- Links a cross slide to the lifting unit in front of it, reaching round a fixed cover.
- Datum: u along travel from the carriage's middle, v up from midway between rail and belt, 8 below the centre of the beam's channel, w forward from the rail seat (mm).
- Two guide blocks: faces at w 24, centres u ±28.5, v -15; M4 on 26 squares.
- Belt clamp: M4 at u -4 and 14, v 18.7, w 24. Sensor flag: M3 at u -30.5 and -21.5, v 29, w 24.
- Cover: w 35 to 38, v -32 to 48.
- Lifting unit: back face at w 40; M5 at u -15 and 34, 4 mm dowels at u 5, all at v -38.5 and 54.5.
- End walls at u ±230. Travel ±150 plus 2, then stud buffers, 10 across and 12 long, M4 x 6.
- Carries 9.5 kg, tipping forward with 12 N m; 0.95 kN at a stop.
- 300 a year.

The cover lies between what drives this part and what it carries, so the saddle is a U: a web behind the cover and a cheek above and below it.

It is milled from 6061-T6 plate in two set-ups, and its ends are drilled in two more. The height of 16 mm follows from the faces at w 24 and 40. The web is 9 mm thick, which leaves 2 mm to the cover and sinks the M4 heads. The cheeks are 11 mm wide and stand 1 mm clear of the cover's edges. The M5 threads run through their full 16 mm.

The bolt rows are 93 mm apart, so 12 N m pulls on the upper pair with about 130 N.

The body is 96 mm long, but the buffers must meet the walls at 152 mm of travel. An ear 66 mm wide therefore runs out behind the cover to u ±66, with two tapped holes in each end.

The model, in CadQuery:

```python
"""X saddle. x is u and y is v; z = 0 is the guide blocks' face, at w 24."""

import math
import cadquery as cq

BASE_HALF = 230
BEAM_SHIFT = 8
X_TRAVEL, OVERTRAVEL = 300, 2
RAIL_V, BELT_V, SENSOR_V = -15, 15, 37
BUFFER_H = 12
BUFFER_STUD = 6
BUFFER_W = 5
BLOCK_L = 57
BLOCK_HOLES = 26
PULLEY_D = 18.34
CLAMP_U = 5
CLAMP_V = BELT_V + PULLEY_D / 2
FLAG_U = -26
SADDLE_T, SADDLE_EAR = 9, 33
Z_HALF = 48
Z_BOLT_V = (-34, BELT_V)
Z_DOWEL_V = -5
COARSE = {4: 0.7}
CLEARANCE = {4: 4.5}
M4_HEAD = (8, 4.5)
DRILL_POINT = 140
PIN_PRESS = 0.015


def saddle_ends(walls, travel):
    """The buffers meet the end walls when the overtravel is used up."""
    reach = travel / 2 + OVERTRAVEL + BUFFER_H
    return walls[0] + reach, walls[1] - reach


NEAR, FAR = saddle_ends((-BASE_HALF, BASE_HALF), X_TRAVEL)
INNER, OUTER, HEIGHT, BUFFER = 41, 52, 16, 23

X_CHEEKS = [s * (INNER + OUTER) / 2 for s in (-1, 1)]
CLAMP_TOP_SCREWS, FLAG_SCREWS = [(-9, -5.5), (9, -5.5)], [(-4.5, -8), (4.5, -8)]

block_points = [
    (s * BLOCK_L / 2 + i * BLOCK_HOLES / 2, RAIL_V + j * BLOCK_HOLES / 2)
    for s in (-1, 1) for i in (-1, 1) for j in (-1, 1)
]
clamp_points = [(CLAMP_U + u, CLAMP_V + v) for u, v in CLAMP_TOP_SCREWS]
flag_points = [(FLAG_U + u, SENSOR_V + v) for u, v in FLAG_SCREWS]
housing_points = [(-v, BEAM_SHIFT + z) for z in X_CHEEKS for v in Z_BOLT_V]
dowel_points = [(-Z_DOWEL_V, BEAM_SHIFT + z) for z in X_CHEEKS]

# X has an ear behind the cover at each end
middle = cq.Workplane("XY", origin=(0, BEAM_SHIFT, 0))
saddle = (
    middle.rect(FAR - NEAR, 2 * SADDLE_EAR).extrude(HEIGHT)
    .union(
        cq.Workplane("XY", origin=(0, BEAM_SHIFT, 0))
        .rect(2 * Z_HALF, 2 * OUTER).extrude(HEIGHT)
    )
)
saddle = (
    saddle.edges("|Z")
    .filter(lambda e: abs(e.Center().x) < Z_HALF + 1
            and abs(e.Center().y - BEAM_SHIFT) < SADDLE_EAR + 1)
    .fillet(11)
)
saddle = saddle.edges("|Z and (<X or >X)").fillet(3)
saddle = saddle.edges("|Z and (<Y or >Y)").fillet(1)

# Trough between the cheeks
saddle = saddle.cut(
    cq.Workplane("XY", origin=(0, BEAM_SHIFT, SADDLE_T))
    .box(FAR - NEAR, 2 * INNER, HEIGHT - SADDLE_T, centered=(True, True, False))
)

# Guide block, belt clamp and flag screws
saddle = (
    saddle.copyWorkplane(cq.Workplane("XY", origin=(0, 0, SADDLE_T)))
    .pushPoints(block_points + clamp_points)
    .cboreHole(CLEARANCE[4], *M4_HEAD)
    .copyWorkplane(cq.Workplane("XY", origin=(0, 0, SADDLE_T)))
    .pushPoints(flag_points)
    .hole(3)
)

# Housing screws and dowels in the cheeks
saddle = (
    saddle.copyWorkplane(cq.Workplane("XY", origin=(0, 0, HEIGHT)))
    .pushPoints(housing_points)
    .hole(5)
    .copyWorkplane(cq.Workplane("XY", origin=(0, 0, HEIGHT)))
    .pushPoints(dowel_points)
    .cskHole(4 - PIN_PRESS, 4.8, 90)
)

# Blind tapped holes for the buffers
thread = BUFFER_STUD + 1.5
core = round(4 - COARSE[4], 1) / 2
drilled = thread + 2 * COARSE[4]
tip = drilled + core / math.tan(math.radians(DRILL_POINT / 2))
for s in (-1, 1):
    buffer_hole = (
        cq.Workplane("XY", origin=(NEAR, BEAM_SHIFT + s * BUFFER, BUFFER_W))
        .polyline([(0, 0), (0, 2), (thread, 2), (thread, core), (drilled, core), (tip, 0)])
        .close()
        .revolve(360, (0, 0, 0), (1, 0, 0))
    )
    saddle = saddle.cut(buffer_hole).cut(buffer_hole.mirror("YZ"))

result = saddle
```
